- The inner half of a walking exoskeleton's telescopic thigh. One serves each leg, 100 a year.
- Datum: the hip axis; lengths run down the thigh.
- The upper end is bonded into a 22 mm bore whose floor lies at 58 mm. A 5 mm pin, 10 mm long, holds it at 71 mm: it comes from the outer side, goes through that wall only and ends at the rod's bore.
- The lower end slides in a tube with a 22 mm bore. The thigh is set from 370 to 490 mm, hip to knee, in 10 mm steps, and 65 mm of rod must stay in the tube.
- At 400 mm the tube starts at 165 mm and two M8 screws with 5.5 mm dog points face each other at 185 mm. The outer one guides and limits the travel, its tip 9 mm from the rod's axis. The inner one locks, with a dog 4.25 mm long. Tube and screws move with the knee.
- At 370 mm the tube is closed at 322 mm.
- Bending: 100 N m, fore and aft. Sweat and dust get in.

Length comes first. At the shortest thigh the rod must end before 322 mm, and at the longest the tube starts at 255 mm and needs 65 mm of overlap. A 262 mm rod ends at 320 mm and meets both.

It is drawn 7075 tube, ground to 21.8 mm so that it slides, with a 12 mm bore. Hard anodising takes the wear. The outer side gets a keyway 5.6 mm wide and 2.1 mm deep, 120 mm between the centres of its round ends, which are the stops. Opposite lie thirteen 5.7 mm index holes, 10 mm apart. The 4.9 mm wall holds the whole dog.

Both rows lie on the sides, near the neutral axis of fore-and-aft bending, and cost little strength: 100,000 / 914 mm³ = 109 MPa, against a yield of 503. The ends have 1 mm chamfers to enter bore and tube.

The part in FreeCAD (millimetres):

```python
"""Thigh rod. z runs down the thigh from the rod's upper end, which lies 58 mm below the hip axis; +x is the outer side."""

import FreeCAD as App
import Part
from FreeCAD import Vector

THIGH = 400
THIGH_SET = (-30, 90)
SET_STEP = 10


def settings(span):
    return range(span[0], span[1] + 1, SET_STEP)


ARM_FOOT = 55
HOUSING_FOOT = 45
ROD_D = 22
ROD_BORE = 12
ROD_PLAY = 0.2
SOCKET_FLOOR = 3
SOCKET_PIN_Z = 16
PIN_D = 5
THIGH_TUBE_TOP = 165
THIGH_COLLAR = 185
THIGH_TUBE_L = THIGH - HOUSING_FOOT - SOCKET_FLOOR - THIGH_TUBE_TOP
LINK_TOP = ARM_FOOT + SOCKET_FLOOR
THIGH_ROD_L = THIGH_TUBE_TOP + THIGH_TUBE_L + THIGH_SET[0] - LINK_TOP - 2
KEYWAY_W = 5.6
KEYWAY_FLOOR = 8.8
INDEX_HOLE_D = 5.7

PIN_AT = SOCKET_PIN_Z - SOCKET_FLOOR
THIGH_KEYWAY = [THIGH_COLLAR - LINK_TOP + v for v in THIGH_SET]


def rod_walls(length):
    rod = Part.makeCylinder((ROD_D - ROD_PLAY) / 2, length)
    rod = rod.makeChamfer(1, [e for e in rod.Edges if isinstance(e.Curve, Part.Circle)])
    return rod.cut(Part.makeCylinder(ROD_BORE / 2, length))


def slot(x, z0, z1, width, depth):
    """A round-ended slot along z between the end centres z0 and z1, cut from x towards +x."""
    r = width / 2
    outline = Part.Wire([
        Part.LineSegment(Vector(x, r, z0), Vector(x, r, z1)).toShape(),
        Part.Arc(Vector(x, r, z1), Vector(x, 0, z1 + r), Vector(x, -r, z1)).toShape(),
        Part.LineSegment(Vector(x, -r, z1), Vector(x, -r, z0)).toShape(),
        Part.Arc(Vector(x, -r, z0), Vector(x, 0, z0 - r), Vector(x, r, z0)).toShape(),
    ])
    return Part.Face(outline).extrude(Vector(depth, 0, 0))


length = THIGH_ROD_L
keyway = THIGH_KEYWAY

rod = rod_walls(length)
for z in settings(keyway):
    rod = rod.cut(Part.makeCylinder(INDEX_HOLE_D / 2, ROD_D / 2, Vector(-ROD_D / 2, 0, z), Vector(1, 0, 0)))
rod = rod.cut(Part.makeCylinder((PIN_D + 0.1) / 2, ROD_D, Vector(ROD_D / 2, 0, PIN_AT), Vector(-1, 0, 0)))
rod = rod.cut(slot(KEYWAY_FLOOR, keyway[0], keyway[1], KEYWAY_W, ROD_D / 2))

result = rod
Part.show(result)
```
